We need the lower body shell of a restaurant robot, 3,000 a year, to hide the wheels and take knocks from shoes and chair legs. The datum is the floor midway between the drive wheels. Inside stands a bottom plate of 491 x 521 mm, 32 to 36 mm up; the shells above start at 164 mm with an outline of 477 x 507 mm. Four posts with M6 threads end 161 mm up, 70 mm to each side and 152 mm fore and aft. The shell is lowered over a fitted deck of 408 x 244 mm and over tyres 173 mm high that reach 223 mm out. A 44 mm lidar turret rises 212 mm ahead. Rear shells are screwed down at 55/229, 140/210 and 115/185 mm (out/back) on each side, and two side covers hook in at 221/107 with feet 2 x 14 mm. The rearmost shell has a gate mark in the middle of its lower edge, 248 to 251 mm back. Two leads run down through the top to a brake resistor, 22 mm to the left and 180 mm back. Floors have 10 mm sills.

One ring with a top flange joins all these points, and at this volume it can be moulded in ABS with its bosses in place. It is 500 x 530 mm at its lower edge, 30 mm above the floor, and tapers 5° to meet the shells at 164 mm. The taper is also the draft, so the part leaves an upright mould easily.

Walls and top are 3 mm. The top's opening clears the deck by 5 mm and widens to 231 mm each side at the tyres, 8 mm beyond them. Without that the tyres, which stand 9 mm above the top, would foul it.

Other holes pierce the top along the draw: 48 mm for the turret, 6.6 mm at the posts, 2.6 x 18 mm slots for the hooked feet, and one of 18 mm near the rear for the resistor's leads. Six bosses hang under the top for the rear shells' screws, hidden from outside.

The model, in CadQuery:

```python
"""Skirt."""

import math
import cadquery as cq

THICK_WALL = 3
SEAM = 0.3
DRAFT = 1
SLIGHT_DRAFT = 0.6
BOSS_D, BOSS_H, PILOT_D = 6.2, 10, 2.3  # for 2.9 thread-forming screws
CLEAR = {3: 3.4, 4: 4.5, 5: 5.5, 6: 6.6}  # ISO 273 medium
BASE_W, BASE_L, FRONT_R, REAR_R, END_R = 500, 530, 96, 130, 600
SKIRT_Z = 30
WAIST_Z = 164
SKIRT_TAPER = 5
RIM_R = 2
LIDAR_Y, LIDAR_HOLE = -212, 48
COLLAR_SCREWS = [(55, 229), (140, 210)]  # each side
REAR_LID_SCREW = (115, 185)  # each side
FRONT_SKIRT_POST, REAR_SKIRT_POST = (70, -152), (70, 152)  # each side
TAB_W = 14
HOOK_X = 221
HOOK_Y = 107
HOOK_T = 2
BRAKE_LEADS_AT, BRAKE_LEADS_D = (22, 180), 18
OUTER_X = 236
DECK_W = 408
DECK_L = 244
TYRE_W = 46
TRACK = 400
TYRE_ROOM = 8
SIDES = (1, -1)


def tan(degrees):
    return math.tan(math.radians(degrees))


def sin(degrees):
    return math.sin(math.radians(degrees))


def cos(degrees):
    return math.cos(math.radians(degrees))


def both(points):
    """Each point and its mirror image across the middle plane."""
    return [(s * p[0], *p[1:]) for s in SIDES for p in points]


def symmetric(half):
    return [*half, *[(-p[0], *p[1:]) for p in half[::-1]]]


def turned(profile):
    """A half section (radius, z) revolved about z."""
    return cq.Workplane("XZ").polyline(profile).close().revolve(360, (0, 0), (0, 1))


def boss(height=BOSS_H):
    """A screw boss hanging down to z = 0, rooted in the wall above."""
    return turned([(0, 0), (BOSS_D / 2, 0), (BOSS_D / 2 + (height + 1) * tan(DRAFT), height + 1), (0, height + 1)])


def pilot(depth=BOSS_H + 0.5):
    """The cored hole of a boss, with its lead-in."""
    return turned([(0, 0), (0, -depth), (PILOT_D / 2 - depth * tan(SLIGHT_DRAFT), -depth), (PILOT_D / 2, -0.5), (PILOT_D / 2 + 0.4, 0)])


def corner_centre(r):
    x = BASE_W / 2 - r
    return x, BASE_L / 2 - END_R + math.sqrt((END_R - r) ** 2 - x**2)


def base_plan(inset):
    """Straight sides, bowed ends and round corners."""
    arcs = []
    for side, end, r in ((1, -1, FRONT_R), (1, 1, REAR_R), (-1, 1, REAR_R), (-1, -1, FRONT_R)):
        x, y = corner_centre(r)
        turn = math.degrees(math.acos(x / (END_R - r)))
        arcs.append([(side * (x + (r - inset) * cos(a)), end * (y + (r - inset) * sin(a))) for a in (0, turn / 2, turn)][::side * end])
    front_right, rear_right, rear_left, front_left = arcs
    bow = BASE_L / 2 - inset
    return (
        cq.Workplane("XY", origin=(0, 0, SKIRT_Z))
        .moveTo(*front_right[0])
        .threePointArc(*front_right[1:])
        .lineTo(*rear_right[0])
        .threePointArc(*rear_right[1:])
        .threePointArc((0, bow), rear_left[0])
        .threePointArc(*rear_left[1:])
        .lineTo(*front_left[0])
        .threePointArc(*front_left[1:])
        .threePointArc((0, -bow), front_right[0])
        .close()
    )


def skirt_opening():
    """Room for the deck and the two tyres."""
    x, y, tyre_x, tyre_y = DECK_W / 2 + 5, DECK_L / 2 + 5, (TRACK + TYRE_W) / 2 + TYRE_ROOM, 85
    return (
        cq.Workplane("XY", origin=(0, 0, WAIST_Z))
        .polyline(symmetric([(x, -y), (x, -tyre_y), (tyre_x, -tyre_y), (tyre_x, tyre_y), (x, tyre_y), (x, y)]))
        .close()
        .extrude(-THICK_WALL)
        .edges("|Z")
        .fillet(8)
    )


def skirt_body(wall=0):
    return base_plan(wall).extrude(WAIST_Z - wall - SKIRT_Z, taper=SKIRT_TAPER).faces(">Z").edges().fillet(RIM_R)


def round_holes(points, diameter):
    """Cutters through the top wall."""
    return cq.Workplane("XY", origin=(0, 0, WAIST_Z)).pushPoints(points).circle(diameter / 2).extrude(-THICK_WALL)


COLLAR_Y = BASE_L / 2 - (BASE_W / 2 - OUTER_X)

hook_slots = (
    cq.Workplane("XY", origin=(0, 0, WAIST_Z))
    .pushPoints(both([(HOOK_X, HOOK_Y)]))
    .rect(HOOK_T + 2 * SEAM, TAB_W + 4)
    .extrude(-THICK_WALL)
    .edges("|Z")
    .fillet(1)
)

skirt = (
    skirt_body()
    .cut(skirt_body(THICK_WALL))
    .cut(skirt_opening())
    .cut(round_holes([(0, LIDAR_Y)], LIDAR_HOLE))
    .cut(round_holes([BRAKE_LEADS_AT], BRAKE_LEADS_D))
    .cut(round_holes(both([FRONT_SKIRT_POST, REAR_SKIRT_POST]), CLEAR[6]))
    .cut(hook_slots)
)

seats = both([*COLLAR_SCREWS, REAR_LID_SCREW])
for x, y in seats:
    skirt = skirt.union(boss(BOSS_H - THICK_WALL).translate((x, y, WAIST_Z - BOSS_H)))
for x, y in seats:
    skirt = skirt.cut(pilot(BOSS_H).translate((x, y, WAIST_Z)))

# room for the gate mark under the rearmost shell
skirt = skirt.cut(cq.Workplane("XY").box(12, THICK_WALL, 2 * SEAM).translate((0, COLLAR_Y - THICK_WALL / 2, WAIST_Z)))

result = skirt
```
